Two rails carry the battery tray under a drone. Design the rail; 800 a year.

Datum: its mid-length, x to the rear. Crossbars run square to it at x = ±167.4. A bracket on each has a socket, bore 12.2, that takes the rail from x = ±147.4 to its floor at ±157.4. It is bonded there, and the bracket resists some tilting. Two tray supports, bore 12.1 and 14 long, sit at x = -84 and x = 124, each held by a level M3 bolt right through.

When a student lands hard, each support presses down with 1,050 N for an instant. The rail must not stay bent. Weight counts, as on any aircraft, and the rail is out in the wet.

The bores leave 12 mm for the outside, so strength must come from wall and alloy.

Taken as hinged at the crossbars, the rail has its worst moment at the front support: 925 N x 83.4 mm = 77 N m. A 2.5 mm wall gives 150 mm3 and so 514 MPa, above the 480 at which 7075-T6 yields. The brackets do resist tilting, and I estimate about 430 MPa with their help. That has to be proved by a drop test. 6061, at 240, is out of the question.

A solid bar would come down to 455 MPa even with hinged ends, for 34 g more a rail. I start with the tube and keep the bar as the answer if the test bends one.

It is sawn to 314.8 mm to fill both sockets, drilled in a jig and anodised. The 3.4 mm bolt holes run level, through the neutral axis, where they hardly weaken it.

The model, in CadQuery:

```python
"""Rail. Here x counts to the rear from its front end, which lies 157.4 ahead of the mid-length."""

import math
import cadquery as cq

CLEAR = {3: 3.4, 4: 4.5, 5: 5.5}  # ISO 273 clearance holes


def polar(r, angle, side=0.0):
    """The point r out along that bearing and so far to its left."""
    c, s = math.cos(math.radians(angle)), math.sin(math.radians(angle))
    return r * c - side * s, r * s + side * c


def tan(degrees):
    return math.tan(math.radians(degrees))


BRACE_PIN_Y = 12
LEG_ON_BRACE = 154
RAIL_WALL = 2.5
KNEE_Z = -137
RAKE = 19
LEG_Y = BRACE_PIN_Y + polar(LEG_ON_BRACE, 120)[1]
BAR_Z = -201
RAIL_D, RAIL_SET_BACK = 12, 10
SEAT_Y = 104
GUIDE_Y = 20

BAR_Y = LEG_Y + tan(RAKE) * (KNEE_Z - BAR_Z)
RAIL_L = 2 * (BAR_Y - RAIL_SET_BACK)

holes = (
    cq.Workplane("XZ")
    .pushPoints([(RAIL_L / 2 + GUIDE_Y + side * SEAT_Y, 0) for side in (1, -1)])
    .circle(CLEAR[3] / 2)
    .extrude(RAIL_D, both=True)
)

result = (
    cq.Workplane("YZ")
    .circle(RAIL_D / 2)
    .circle(RAIL_D / 2 - RAIL_WALL)
    .extrude(RAIL_L)
    .cut(holes)
)
```
